- The payload plate in the middle of a rover's deck. Payloads of up to 100 kg bolt on here, over bumps; allow twice their weight.
- Datum: the rover's centre, x along, y across.
- Payload: nine M6 threads on a 100 mm grid about the centre, closed against water. Its base is flat.
- Support: frame rails with slots for M5 nuts at y ±210. It rests on deck sheets that reach in to y ±190.
- A hatch begins at x −236; the strip under that seam has M4 threads at x −224, y 0 and ±130. A cover strip lies on top at x 450; its M4 screws pass through at the same three y.
- An equipment box, when fitted, is screwed to the same rail slots at x −90, 110 and 310.
- Four sealed M12 panel sockets at x 422, y 10, 40, 70 and 100.
- Electronics lie below; rain and ash above.
- One a year.

Bumps set the thickness. With the payload on three rows of nuts and the plate carried at the rails, 420 mm apart, 100 kg bends it with 70 N m. Over a 300 mm width, less three nut holes, 5 mm sheet sees 62 MPa at rest and 123 MPa at twice the weight. A 3 mm sheet would see 340 MPa, well past the 193 MPa yield of 5052-H32.

The panel is 697.5 × 444 mm, laser cut flat. Sixteen countersunk M5 screws hold it to the rails, so their heads lie flush and a payload's base can lie over them. Six plain holes let the equipment box's screws through to the same slots.

The payload threads are blind clinch nuts pressed in from below, in 8.7 mm holes. A payload's pull draws their bodies against the plate, and their closed ends keep water out. The panel is bedded in non-setting sealant on the deck sheets and the hatch's strip. With sealed sockets in the four 12.5 mm holes, and M5 set screws in the six plain ones while the equipment box is away, the deck stays shut when the payload is off. The set screws are sunk below the face and covered with sealant, as a button head would stand 2.75 mm proud under a wide payload's base.

CAD program (OpenSCAD, mm):

```openscad
// Centre panel. The payload's plate, screwed to both top rails and closed by blind nuts and sealed sockets; with its plugs and six screws out, the equipment box lifts off and leaves it bare.

$fn = 96;
eps = 0.01;

SEAM = 0.5;
CENTRE_X = 462;
CENTRE_Y = 222;
HATCH_X = -236;
STRIP_X = 450;
STRIP_W = 24;
STRIP_SCREW_Y = [-130, 0, 130];
HATCH_SEAM_X = HATCH_X + STRIP_W / 2;
CENTRE_T = 5;
CENTRE_SINK = 11.2;
CENTRE_SCREW_X = [-215, -155, -25, 45, 175, 245, 370, 420];
PAYLOAD_HOLES = [for (x = [-100, 0, 100], y = [-100, 0, 100]) [x, y]];  // M6 on a grid of 100
DECK_SLOT_Y = 210;
BOX_X = 110;
ANGLE_SCREWS = [-200, 0, 200];
BOX_GLAND_Y = [10, 40, 70];
DECK_SOCKET_X = 422;
DECK_SOCKET_Y = concat(BOX_GLAND_Y, [100]);
SOCKET_HOLE = 12.5;
CLEAR_M4 = 4.5;
CLEAR_M5 = 5.5;
CLINCH_M6 = 8.7;  // shank
BOTH = [-1, 1];

DECK_RAIL_SCREWS = [for (x = ANGLE_SCREWS, side = BOTH) [BOX_X + x, side * DECK_SLOT_Y]];
STRIP_SCREWS = [for (x = [HATCH_SEAM_X, STRIP_X], y = STRIP_SCREW_Y) [x, y]];
CENTRE_SCREWS = [for (x = CENTRE_SCREW_X, side = BOTH) [x, side * DECK_SLOT_Y]];
DECK_SOCKETS = [for (y = DECK_SOCKET_Y) [DECK_SOCKET_X, y]];

module plate(u0, u1, v0, v1, radius = 2) {
    offset(r = radius) offset(delta = -radius)
        translate([u0, v0]) square([u1 - u0, v1 - v0]);
}

// Holes through the panel at each place.
module drill(places, d) {
    for (p = places)
        translate([p[0], p[1], -eps])
            cylinder(d = d, h = CENTRE_T + 2 * eps);
}

// 90 degree countersinks in the top face.
module countersink(places, d) {
    for (p = places)
        translate([p[0], p[1], CENTRE_T - d / 2])
            cylinder(r1 = 0, r2 = d / 2 + eps, h = d / 2 + eps);
}

difference() {
    linear_extrude(height = CENTRE_T)
        plate(HATCH_X + SEAM, CENTRE_X, -CENTRE_Y, CENTRE_Y);

    drill(DECK_RAIL_SCREWS, CLEAR_M5);
    drill(STRIP_SCREWS, CLEAR_M4);
    drill(CENTRE_SCREWS, CLEAR_M5);
    countersink(CENTRE_SCREWS, CENTRE_SINK);
    drill(PAYLOAD_HOLES, CLINCH_M6);
    drill(DECK_SOCKETS, SOCKET_HOLE);
}
```
